- Joins the upright post of a machine's tool shelf to a vertical steel plate on the machine's side.
- Datum: the plate's outer face. The post's axis is vertical and 117 mm out from it.
- The post is a round tube, 101.6 mm outside. Its foot is cut at 45°, with the point of the cut on the side away from the machine.
- The elbow's axis is square to the plate and meets the post's axis at the middle of that cut.
- Load: 40 kg at the shelf's outer edge, 460 mm beyond the post's axis, plus about 13 kg of shelf. Together this makes some 260 N m at the plate.
- Indoors, with oil splashes; painted with the rest of the stand.
- 40 a year.

A short piece of the same size of tube does this without a casting or a bend. A bent elbow in 101.6 mm tube would need a bend radius that the 117 mm to the plate leaves little room for. Two 45° cuts meet in a plain oval seam that can be welded all round.

The tube is S235 with a 4 mm wall, sawn square at the plate and at 45° at the post. It measures 117 mm along its axis, about 66 mm on the short side and 168 mm on the long one.

Its section modulus is 28,800 mm³, so 260 N m gives about 9 N/mm² at the plate. Strength therefore doesn't set the wall. It is painted after welding, so that the seams are covered too.

The part in build123d (millimetres):

```python
"""Post elbow, drawn standing: z runs from the middle of its mitre, the origin, to its square end at the plate. The short side is +y, which is up on the machine."""

import math
from build123d import *

ORIGIN = (0, 0, 0)
SELECTOR_PAD_Y = -668
SELECTOR_DEPTH = 78
POST_Y = -875
POST_D = 101.6
POST_WALL = 4
POST_FLANGE_T = 12
BED = Location()


def outline(points, plane=Plane.XY):
    """A face through corners (u, v) or (u, v, radius)."""
    corners = []
    for k, point in enumerate(points):
        here, radius = Vector(point[:2]), point[2] if len(point) > 2 else 0
        a, b = ((Vector(points[j % len(points)][:2]) - here).normalized() for j in (k - 1, k + 1))
        half = math.radians(a.get_angle(b)) / 2
        corners.append([here + a * radius / math.tan(half), here + (a + b).normalized() * radius * (1 / math.sin(half) - 1), here + b * radius / math.tan(half)] if radius else [here])
    edges = []
    for k, corner in enumerate(corners):
        if (corner[0] - corners[k - 1][-1]).length > 1e-6:
            edges.append(Edge.make_line(corners[k - 1][-1], corner[0]))
        if len(corner) > 1:
            edges.append(Edge.make_three_point_arc(*corner))
    return plane * Face(Wire(edges))


def oblong(us, vs, radius=0):
    return [(us[0], vs[0], radius), (us[1], vs[0], radius), (us[1], vs[1], radius), (us[0], vs[1], radius)]


def turned(points, place=BED, mode=Mode.ADD):
    """A half section (r, z) revolved about the z of place."""
    with BuildPart() as feature:
        revolve(outline(points, Plane.XZ), Axis.Z)
    add(place * feature.part, mode=mode)


POST_REACH = SELECTOR_PAD_Y - SELECTOR_DEPTH - POST_Y
length = POST_REACH - POST_FLANGE_T

with BuildPart() as tube:
    turned(oblong((POST_D / 2 - POST_WALL, POST_D / 2), (-POST_D, length)))
    split(bisect_by=Plane(ORIGIN, z_dir=(0, -1, 1)))

result = tube.part
```
